The sprung carrier of a parking robot's drive wheel swings a few degrees about a pin that must be removable for repair. Along the pin's axis, from the outer face of the inboard lug, the frame's two lugs fill 0 to 8 and 173 to 181 with 16 mm reamed holes, and the carrier's two dry bushes, 16 bore, lie at 8.5 to 20.5 and 160.5 to 172.5. A side wall stands at 194, so the pin can only come from the inboard side; it carries up to 1 kN across its axis in a damp wheel bay, and 400 are needed a year.

Only 13 mm is free between the outboard lug and the side wall, so there is no room for a nut and spanner. The pin has a 22 mm head at the inboard end and a groove for a 12 mm snap-on clip at the other. It ends 5.3 mm beyond the lug, and the clip goes on from above.

The shank is 15.95 mm, which slides through lugs and bushes. The groove starts at 181.8, which gives 0.8 mm of play, so that the clip never clamps the lugs.

The load passes from bush to lug over about 10 mm. Even with all of it at one end, 10 N m / 400 mm³ is 25 MPa, so plain C45 will do. It is turned from bar and zinc-plated against the damp.

CAD program (CadQuery, mm):

```python
"""Hinge pin."""

import cadquery as cq

PLATE = 8
FORK_IN = -85.5
FORK_OUT = 76.5
PIN_D, BUSH = 16, (18, 12, 24, 1)  # flanged dry bush: outside, length, flange, flange thickness
LUG_PLAY, CLIP_PLAY = 0.5, 0.8


def turned(profile):
    """A body of revolution about z from (radius, z) corners."""
    return cq.Workplane("XZ").polyline(profile).close().revolve(360, (0, 0, 0), (0, 1, 0))


LUGS_X = (FORK_IN - BUSH[3] - LUG_PLAY - PLATE, FORK_OUT + BUSH[3] + LUG_PLAY)


def pin_profile(grip, neck=12, groove=1.4, beyond=4.5):
    """A headed pin from z = 0 under its head, with a groove at grip: unless said otherwise, that of a DIN 6799 clip of 12."""
    r, tip = PIN_D / 2 - 0.025, grip + beyond
    return [
        (0, -4),
        (10.5, -4),
        (11, -3.5),
        (11, 0),
        (r, 0),
        (r, grip),
        (neck / 2, grip),
        (neck / 2, grip + groove),
        (r, grip + groove),
        (r, tip - 1),
        (r - 1, tip),
        (0, tip),
    ]


HINGE_GRIP = LUGS_X[1] + PLATE - LUGS_X[0] + CLIP_PLAY
HINGE_PIN = pin_profile(HINGE_GRIP)

result = turned(HINGE_PIN)
```
